- Purpose: with a front half, grip the foot of a vertical guide rod and tie it to a mast. This is the rear half.
- Datum: mast axis; x toward the rod, y rearward, z from mid-height.
- Mast: 38 mm tube. Rod: 20 mm, hardened, at x 57.
- The front half has 5.5 mm holes along y at x 29 and 74.5, z ±14. Its screws are M5 × 30, with heads seated at y −15.
- A cap on the mast's far side pulls this half toward it by M4 screws along x, at y 30, z ±16.
- The rod brings up to 550 N fore and aft, and 115 N·m that tilt it in the same plane.
- Height available: 60 mm.
- It is fitted after the rod stands in place.
- 120 a year; the same piece should serve left and right.

The half must squeeze a rod that already stands there, so it is open toward the front. It stops 0.5 mm short of the middle plane. With the same at the front half, 1 mm stays open and the screws clamp the rod, not each other's faces.

It is milled from 6061: the whole profile standing in one set-up, then faced to 48 mm. Four M5 threads take the front half's screws. The 115 N·m act on rows 28 mm apart, which makes 4.1 kN, and the screw nearer the rod takes about 2.5 kN of it.

An ear 8 mm thick reaches out to y 34 and holds two M4 threads for the cap. The fillets at its root are 5 mm.

Between mast and rod a slot takes out metal, and a rib outside stiffens the bridge there. Everything is symmetrical about mid-height, so the piece turned upside down fits the other mast.

The part in CadQuery (millimetres):

```python
"""Rear rod clamp, about the mast's axis. Here x points away from the rod, which lies at x = -57."""

import math
import cadquery as cq

TUBE_D = 38
HALF_TRACK = 395
ROD_D = 20
ROD_X = 338
CLAMP_H, CLAMP_R, CLAMP_W, CLAMP_END, CLAMP_GAP, CLAMP_BLEND = 48, 23, 15, 314, 0.5, 5
CLAMP_SCREWS = [(x - HALF_TRACK, z) for x in (320.5, 366) for z in (-14, 14)]
BETWEEN_X, CLAMP_POCKET, CLAMP_RIB_X, CLAMP_RIB = -33, (18, 13), -42, (6, 21)  # from the mast's axis toward the rod
CLAMP_EAR = 34
CLAMP_EAR_T = 8
EAR_SCREWS = [(30, z) for z in (-16, 16)]


def clamp_ears(thick):
    """A ring round the mast, with an ear in front and one behind."""
    return (
        cq.Workplane("XY")
        .circle(CLAMP_R)
        .extrude(CLAMP_H / 2, both=True)
        .union(cq.Workplane("XY").box(2 * (CLAMP_GAP + thick), 2 * CLAMP_EAR, CLAMP_H))
        .edges("|Z")
        .filter(lambda e: CLAMP_W < abs(e.Center().y) < CLAMP_R)
        .fillet(CLAMP_BLEND)
    )


hole = 5
length = HALF_TRACK - CLAMP_END

ears = clamp_ears(CLAMP_EAR_T)
bar = (
    cq.Workplane("XY")
    .box(length, 2 * CLAMP_W, CLAMP_H)
    .translate((-length / 2, 0, 0))
    .edges("|Z and <X")
    .chamfer(1)
)
rib = cq.Workplane("XY").box(CLAMP_RIB[0], 2 * CLAMP_RIB[1], CLAMP_H).translate((CLAMP_RIB_X, 0, 0))
clamp = (
    ears.union(bar)
    .union(rib)
    .edges("|Z")
    .filter(
        lambda e: math.isclose(abs(e.Center().y), CLAMP_W, abs_tol=1e-4)
        and e.Center().x > ROD_X - HALF_TRACK
    )
    .fillet(CLAMP_BLEND)
)

# the mast, the rod and the pocket between them
openings = (
    cq.Workplane("XY")
    .circle(TUBE_D / 2)
    .moveTo(ROD_X - HALF_TRACK, 0)
    .circle(ROD_D / 2)
    .moveTo(BETWEEN_X, 0)
    .slot2D(*CLAMP_POCKET)
    .extrude(CLAMP_H / 2, both=True)
)

# one half, clear of the gaps
quarter = (
    cq.Workplane("XY")
    .box(length, CLAMP_EAR, CLAMP_H, centered=(False, False, True))
    .translate((-length - CLAMP_GAP, CLAMP_GAP, 0))
)

clamp_bores = (
    cq.Workplane("XZ", origin=(0, CLAMP_W, 0))
    .pushPoints(CLAMP_SCREWS)
    .circle(hole / 2)
    .extrude(CLAMP_W)
)
ear_bores = (
    cq.Workplane("YZ", origin=(-CLAMP_GAP, 0, 0))
    .pushPoints(EAR_SCREWS)
    .circle(4 / 2)
    .extrude(-CLAMP_EAR_T)
)

result = clamp.cut(openings).intersect(quarter).cut(clamp_bores).cut(ear_bores)
```
